The body of an M12 proximity switch screens a 440 kHz coil sideways, and two 4 mm thick M12x1 nuts clamp it at 8 N m in brackets up to 5 mm thick, with 12 mm of adjustment. From its front end, a 9.1 mm spigot presses in 3.1 mm deep; an 8.75 mm module enters from behind, followed by a plug insert with a 9.1 mm nose from 35.4 to 37.0 mm and a body tapering from 9.35 mm at 37.6 mm to 9.6 mm at 48 mm, where its lip stops on the rear end. Lights at 38.1 mm must show on four sides, a label 5.5 mm wide and 0.1 mm thick needs a place that nuts can pass, an M12x1 cable nut screws on at the rear, and the rear end takes 100 N sideways in coolant; 200,000 are needed a year.

Free-cutting brass C360 suits a part that is threaded, drilled and reamed. Its skin depth at 440 kHz is 0.2 mm, so the 0.89 mm wall under the thread root screens the coil. It is turned from tube and nickel-plated against coolant.

The 9 mm bore grips the spigot and the nose by 0.1 mm. It leaves 27.5 mm² under the thread, which carries the nuts' 3.3 kN at 121 MPa. From 36.7 mm a cone opens it to 9.5 mm, so the nose clears the window edges on its way in.

Nuts, bracket and adjustment need 25 mm of thread; it has 29. The 10.6 mm neck lies below the thread root, as run-out. With the label it measures 10.8 mm, and a nut's 10.9 mm bore still passes. Four 2.2 mm holes at 38.5 mm let the light out.

The model, in build123d:

```python
"""Barrel."""

from build123d import *

THREAD_D = 12
BARREL_AT, BARREL_L = 0.5, 48
MOUNT_L, PLUG_THREAD_L = 29, 5.3
NECK_D, RUN_OUT, END_CHAMFER = 10.6, 1, 0.7
BORE, PLUG_BORE, BORE_LEAD = 9, 9.5, 0.15  # H7 and H8
STEP_AT, STEP_L = 37.2, 0.6  # the insert's nose passes the windows freely and seals ahead of them
WINDOWS, WINDOW_D, WINDOW_AT = 4, 2.2, 39  # two face the LEDs

crest, neck, bore = THREAD_D / 2, NECK_D / 2, BORE / 2
plug, step = BARREL_L - PLUG_THREAD_L, STEP_AT - BARREL_AT
with BuildPart() as barrel:
    with BuildSketch(Plane.XZ):
        Polygon((bore, 0), (crest, 0), (crest, MOUNT_L), (neck, MOUNT_L + RUN_OUT), (neck, plug - RUN_OUT),
                (crest, plug), (crest, BARREL_L), (PLUG_BORE / 2, BARREL_L), (PLUG_BORE / 2, step + STEP_L), (bore, step),
                align=None)
    revolve(axis=Axis.Z)
    chamfer([end.outer_wire().edge() for end in barrel.faces().filter_by(Axis.Z)], END_CHAMFER)
    chamfer([end.inner_wires()[0].edge() for end in barrel.faces().filter_by(Axis.Z)], BORE_LEAD)
    with Locations((0, 0, WINDOW_AT - BARREL_AT)), PolarLocations(neck, WINDOWS):
        Cylinder(WINDOW_D / 2, neck, rotation=(0, 90, 0), mode=Mode.SUBTRACT)

result = barrel.part
```
